- Ground plate of a robot's three-screw lift. Datum: lift axis, top face z 0.
- Screws at radius 138, at 0, 120 and 240 degrees. Each stands on a thrust bearing (30 mm outside, underside at z -4, shoulder bore 22) and is held by a 12 x 32 x 10 ball bearing, underside z -20. Loads: 1.6 kN down, 0.5 kN up; end play 0.3.
- Timing pins, 5 mm, 30 mm outboard of each screw.
- Centre: pressed 20 mm gear axle.
- Gearbox underneath at (94.3, 56.6): pilot 50, four M5 on a 70 circle from 45 degrees, 20 mm shaft up through the plate.
- Guide tubes on top at (±145, ±88): spigot 32, flange 56, three M5 on a 45 circle. Their rods' 25 mm end washers sink to z -16.5, and to z -18.5 at the lift's hard stop.
- Rests at z -20 on steel ribs with M6 threads at (50, ±96), (100, ±96), (-174, ±45), and 6 mm dowels, 10 proud, at (75, ±96).
- M4 on top: guard, three on a 216 circle from 85 degrees; switch bracket, (-142, 22), (-130, 22).
- Gears turn 5 mm above the top face, the pinion 4 mm and the central one's 66 mm hub 1 mm above it. Their guard is a rounded triangle, 50 mm round each screw, and open below; the plate is to shut it.
- Keep it light. 200 a year.

The screw at 0 degrees loads the plate midway between ribs 192 mm apart. With 1.6 kN the moment is 77 N m, and a 75 mm strip less its 32 mm bore and 5 mm timing hole sees about 30 MPa. Aluminium bears that easily, and at some 5 kg it weighs a third of steel.

The 20 mm thickness is the bearing stack: a 4 mm pocket on top, a 5.7 mm web with a 22 mm bore, and a 10.3 mm bore underneath, which gives the ball bearing its 0.3 mm of end play. Rolled plate varies in thickness, so both shoulders are measured from the top face, to ±0.05 mm.

The outline is laser cut. It doesn't quite shut the guard: its edge passes as near as 44 mm to the screws, while their gears reach 47 mm and the guard 50 mm. There the outline must move out to the guard's rim, by up to 6 mm. The seats of the ball bearings, the gearbox and the gear axle are bored from below in one set-up, so the gears' centres hold. The tubes' seats are faced 0.5 mm deep to stand square. One dowel enters a hole and the other a slot, so the dowels' pitch may stray.

The part in CadQuery (millimetres):

```python
"""Lift base. Here z = 0 is the underside; the brief's datum, the top face, is at z = 20."""

import math
import cadquery as cq


def polar(r, angle):
    return r * math.cos(math.radians(angle)), r * math.sin(math.radians(angle))


def quad(x, y):
    return [(-x, -y), (-x, y), (x, -y), (x, y)]


def ring_of(d, count, start=0):
    return [polar(d / 2, start + k * 360 / count) for k in range(count)]


def both_sides(half):
    """A closed outline from its half at +y."""
    return half + [(x, -y, *r) for x, y, *r in reversed(half)]


SIDES = (-1, 1)
CLEAR = {3: 3.4, 4: 4.5, 5: 5.5, 6: 6.6, 8: 9.0}
CBORE = {4: 8.0, 5: 9.5, 8: 14.0}
SLIP = 0.01
PLAY = 0.04
LEAD_IN = 0.5
LIFT_ANGLES = (0, 120, 240)
RIB_Y = 96
FRONT_RIB_X = -174
BEARINGS = {"6201": (12, 32, 10), "6004": (20, 42, 12), "6005": (25, 47, 12), "51103": (17, 30, 9)}
END_PLAY = 0.3  # of each lift screw: its nut clamps the 6201's inner ring on a shoulder, and loads no ball
SCREW_BORE = (BEARINGS["6201"][1] + SLIP, BEARINGS["6201"][2] + END_PLAY)
FLANGE_PILOT = 50
FLANGE_HOLES = ring_of(70, 4, 45)
MODULE = 2
CENTRAL_TEETH = 93
SCREW_TEETH = 45
PINION_TEETH = 17
SCREW_RADIUS = MODULE * (CENTRAL_TEETH + SCREW_TEETH) / 2
SCREWS = [polar(SCREW_RADIUS, a) for a in LIFT_ANGLES]
PINION_ANGLE = 8 * 360 / CENTRAL_TEETH
PINION_AT = polar(MODULE * (CENTRAL_TEETH + PINION_TEETH) / 2, PINION_ANGLE)
BASE_T, THRUST_POCKET, BASE_RELIEF, BASE_CBORE, SPOT_FACE = 20, 4, 25, 6, 0.5
THRUST_SHOULDER = 22
BASE_OUTLINE = both_sides([(183, 26, 10), (176, 44, 10), (176, 120, 20), (18, 120, 20), (-116, 198, 42), (-116, 120, 4), (-184, 120, 20)])  # shuts the guard from below, but for up to 6 mm at its rim
SIDE_BOLTS = (50, 100)
FRONT_BOLTS = (-45, 45)
DOWEL_X = 75
DOWEL_HOLE, DOWEL_SLOT, DOWEL_DEPTH = 6.1, 9, 11  # a hole at -y and a slot at +y, so the dowels' pitch may stray
BASE_BOLTS = [(x, s * RIB_Y) for x in SIDE_BOLTS for s in SIDES] + [(FRONT_RIB_X, y) for y in FRONT_BOLTS]
DOWELS = [(DOWEL_X, s * RIB_Y) for s in SIDES]
TIMING_D, TIMING_R = 5, 30  # a pin through gear and base clocks each screw while it is meshed
TIMING_HOLES = [polar(SCREW_RADIUS + TIMING_R, a) for a in LIFT_ANGLES]
STUB_D = 20
GUIDES = quad(145, 88)
TUBE_FLANGE = (56, 8)
TUBE_SPIGOT = (32, 4)
TUBE_HOLES = ring_of(45, 3, 30)
GUARD_HOLES = ring_of(216, 3, 85)
SENSOR_X = -136
STAND_HOLES = [(SENSOR_X + s * 6, 22) for s in SIDES]


def turned_to(x, y, angle, points):
    c, s = polar(1, angle)
    return [(x + u * c - v * s, y + u * s + v * c) for u, v in points]


TUBE_BOLTS = [p for x, y in GUIDES for p in turned_to(x, y, 0, TUBE_HOLES)]
LIFT_GEARBOX_BOLTS = turned_to(*PINION_AT, 0, FLANGE_HOLES)


def seat(points, d, mouth, floor):
    """A bore with a chamfered mouth."""
    lead = math.copysign(LEAD_IN, floor - mouth)
    bore = (
        cq.Workplane("XZ")
        .polyline([(0, mouth), (d / 2 + LEAD_IN, mouth), (d / 2, mouth + lead), (d / 2, floor), (0, floor)])
        .close()
        .revolve(360, (0, 0, 0), (0, 1, 0))
        .val()
    )
    return cq.Workplane("XY").pushPoints(points).eachpoint(lambda loc: bore.moved(loc))


base = cq.Workplane("XY").polyline([c[:2] for c in BASE_OUTLINE]).close().extrude(BASE_T)
for x, y, radius in BASE_OUTLINE:
    base = base.edges(cq.selectors.NearestToPointSelector((x, y, BASE_T / 2))).fillet(radius)

dowel_slot = cq.Workplane("XY").center(*DOWELS[1]).slot2D(DOWEL_SLOT, DOWEL_HOLE, 90).extrude(DOWEL_DEPTH)
dowel_slot_mouth = (
    cq.Workplane("XY")
    .center(*DOWELS[1])
    .slot2D(DOWEL_SLOT + 2 * LEAD_IN, DOWEL_HOLE + 2 * LEAD_IN, 90)
    .extrude(LEAD_IN, taper=45)
)

base = (
    base.faces(">Z")
    .workplane(origin=(0, 0, BASE_T))
    .cut(seat(SCREWS, SCREW_BORE[0], 0, SCREW_BORE[1]))
    .pushPoints(SCREWS)
    .hole(THRUST_SHOULDER)
    .cut(seat(SCREWS, BEARINGS["51103"][1] + 0.2, BASE_T, BASE_T - THRUST_POCKET))
    .cut(seat([PINION_AT], FLANGE_PILOT + PLAY, 0, 4))
    .pushPoints([PINION_AT])
    .hole(BASE_RELIEF)
    .pushPoints(GUIDES)
    .hole(TUBE_FLANGE[0] + 1, SPOT_FACE)
    .cut(seat([(0, 0)], STUB_D, BASE_T, 0))
    .cut(seat(GUIDES, TUBE_SPIGOT[0], BASE_T - SPOT_FACE, 0))
    .cut(seat(DOWELS[:1], DOWEL_HOLE, 0, BASE_T))
    .cut(dowel_slot)
    .cut(dowel_slot_mouth)
    .pushPoints(LIFT_GEARBOX_BOLTS)
    .cboreHole(CLEAR[5], CBORE[5], BASE_CBORE)
)
for d, places in ((CLEAR[6], BASE_BOLTS), (TIMING_D, TIMING_HOLES), (5, TUBE_BOLTS), (4, GUARD_HOLES + STAND_HOLES)):
    base = base.pushPoints(places).hole(d)

result = base
```
